A gantry is pulled by two toothed belts, one at each side. One shaft must drive both from a single motor. Positions are from the machine's middle, right positive.

- Belt pulleys at -242 and +242 mm: bore 15 mm, pitch radius 19.1 mm. The right one has a 5 mm keyway. The left one has a clamp hub, because it is turned to square the gantry and then locked.
- Ball bearings, bore 15 mm, 9 mm wide, with inner faces at -259 and +259 mm.
- Coupling hub from 277 to 302 mm, bore 15 mm with a 5 mm keyway. The shaft may not pass 302 mm.
- A guard stands at -317 mm.
- Motor torque up to 12 N m, reversing at every stitch.
- The gantry's carriage runs 250 mm to either side of the middle, and the motor that moves it hangs at -395 mm. Gantry, carriage and work weigh about 30 kg.
- The left belt may lag the right by 0.2 mm at full torque.
- 200 a year.

Twist decides here, not strength. If both belts pull alike, half the torque, 6 N m, travels 484 mm from the right pulley to the left. A plain 15 mm shaft twists 6,000 x 484 / (80,000 x 4,970) = 0.0073 rad, which is 0.14 mm at the belt. At 12 mm diameter it would be 0.34 mm, over the limit. The full 12 N m gives only 18 MPa in a plain 15 mm section.

The belts don't always pull alike. With the carriage at its left end, the weight centres about 160 mm left of the middle, and the left belt takes 0.5 + 160 / 484 = 83% of the pull. At 12 N m, with a plain 15 mm shaft, it would lag 0.14 x 0.83 / 0.5 = 0.23 mm, which misses the limit by 0.03 mm. So 420 of the 484 mm between the pulleys are 20 mm thick. Even if all 12 N m went to the left belt, the lag would be 12,000 / 80,000 x (64 / 4,970 + 420 / 15,710) x 19.1 = 0.11 mm.

Every bore is 15 mm, so only the middle can be thicker. The shaft is sawn from 20 mm ground, hardened shafting, 577 mm long from -275 to +302 mm. Both ends are turned and ground to 15 mm, with 0.4 mm chamfers to start the bearings. The thick middle runs from -208 to +212 mm and stays 5 mm clear of the pulleys' hubs, which end at -213 and +217 mm. In the corners of the steps the 18 MPa at most doubles, which is harmless.

Two keyseats, 5 mm wide, 3 mm deep and 22 mm long, serve the right pulley and the coupling. They stop 6 and 10 mm short of the bearing between them. The left end stays plain, so the clamped pulley can be set at any angle.

The model, in build123d:

```python
"""Cross shaft."""

from math import acos, atan2, cos, degrees, dist, radians, sin
from build123d import *

LEAD = 0.4
Y_BELT_X = 242
COUPLING_X = 277
COUPLING_HUB = 25
CROSS_KEY = 22
CROSS_KEY_X = (Y_BELT_X, COUPLING_X + 12)
MIDDLE_D, MIDDLE_X = 20, (-208, 212)  # 5 mm clear of the pulleys' hubs
RIGHT = (1, 0, 0)
BACK = (0, 1, 0)
UP = (0, 0, 1)
CUT = Mode.SUBTRACT


def polar(r, angle, about=(0, 0)):
    return about[0] + r * cos(radians(angle)), about[1] + r * sin(radians(angle))


def heading(a, b):
    return degrees(atan2(b[1] - a[1], b[0] - a[0]))


def both(half, middle=0):
    return middle - half, middle + half


def across(axis, at):
    """The sketch plane across an axis; its coordinates are Y, Z for "X", X, Z for "Y" and X, Y for "Z"."""
    return {"X": Plane.YZ.offset(at), "Y": Plane.XZ.offset(-at), "Z": Plane.XY.offset(at)}[axis]


def disc(d, at=(0, 0)):
    with BuildSketch() as sketch:
        with Locations(at):
            Circle(d / 2)
    return sketch.sketch


def web(*eyes):
    """Circles (u, v, radius), each joined to the next by its tangents."""
    with BuildSketch() as sketch:
        for a, b in zip(eyes, eyes[1:]):
            way, spread = heading(a, b), degrees(acos((a[2] - b[2]) / dist(a[:2], b[:2])))
            with BuildLine():
                near = ThreePointArc(*(polar(a[2], way + turn, a) for turn in (spread, 180, -spread)))
                far = ThreePointArc(*(polar(b[2], way + turn, b) for turn in (-spread, 0, spread)))
                Line(near @ 1, far @ 0)
                Line(far @ 1, near @ 0)
            make_face()
    return sketch.sketch


def prism(axis, sketch, span, mode=Mode.ADD, taper=0):
    """Extrudes a sketch along an axis, from the first value of span to the second."""
    plane, way = across(axis, span[0]), Vector({"X": RIGHT, "Y": BACK, "Z": UP}[axis]) * (1 if span[1] > span[0] else -1)
    for face in (plane * sketch).faces():
        extrude(face if face.normal_at().dot(way) > 0 else -face, abs(span[1] - span[0]), way, taper=taper, mode=mode)


def shafting(axis, d, span):
    """A shaft with a lead-in at each end."""
    with BuildPart() as shaft:
        prism(axis, disc(d), span)
        chamfer(shaft.edges().filter_by(GeomType.CIRCLE), LEAD)
    add(shaft.part)


def cross_key_plan(x):
    return web(*[(end, 0, 2.5) for end in both(CROSS_KEY / 2 - 2.5, x)])


with BuildPart() as shaft:
    shafting("X", 15, (-Y_BELT_X - 33, COUPLING_X + COUPLING_HUB))
    shafting("X", MIDDLE_D, MIDDLE_X)  # stiffens the way to the left pulley
    for x in CROSS_KEY_X:  # DIN 6885 keys 5 x 5
        prism("Z", cross_key_plan(x), (-4.5, -8), CUT)

result = shaft.part
```
